Could you design the piece that a track-tensioning screw pushes against? On our sprayer the rear track wheel's axle ends at a steel arm plate, 6.35 mm thick, and is bolted through a fore-and-aft slot 10.5 mm wide by an M10 hexagon bolt from outside. Your piece goes under that bolt's head, on the plate's outer face, and slides with the axle when the bolt is slack.

An M8 screw comes from the front, level with the axle, its centre 11 mm off the plate. Its flat end pushes the piece rearward with up to 3 kN. A cover leaves 23.4 mm between itself and the plate, and the bolt's head takes 6.4 mm of that. Expect mud and hosing. One on each arm makes 40 a year.

The height is nearly settled by two things. The M8 screw's end reaches from 7 to 15 mm off the plate, so the piece must be taller than 15. The cover and the bolt's head leave 23.4 - 6.4 = 17 mm. I choose 15.5 mm: the screw bears across the full width of its end, and the head stays 1.5 mm clear of the cover.

A round collar needs no lining up, since it offers the screw the same face however it has turned. Its diameter is 25.4 mm, so about 7 mm rests on the plate on each side of the slot. That broad foot matters, because 3 kN at 11 mm tries to tip it with 33 N m, and once the bolt is tight the clamped face resists this and spares the bolt from bending. While the bolt is slack it isn't spared: the push can act on it 11 + 6.35 = 17.35 mm from the axle's end, and 3 kN then bends it with 52 N m. That is about 840 MPa in an M10, past the 640 MPa at which class 8.8 yields, so the bolt must be of class 10.9, which yields at 940 MPa. The bore is 10.5 mm for the M10.

It is C45 bar, faced and drilled. The screw touches it along a short line, which would dent a softer steel sooner. Zinc plating suits the wet.

The model, in CadQuery:

```python
"""Axle collar. Under the idler axle's outer bolt; the jack screw bears on it."""

import cadquery as cq

AXLE_COLLAR = (25.4, 15.5)


def make_ring(bore, outside, height):
    return cq.Workplane("XY").circle(outside / 2).circle(bore / 2).extrude(height)


result = make_ring(10.5, *AXLE_COLLAR)
```
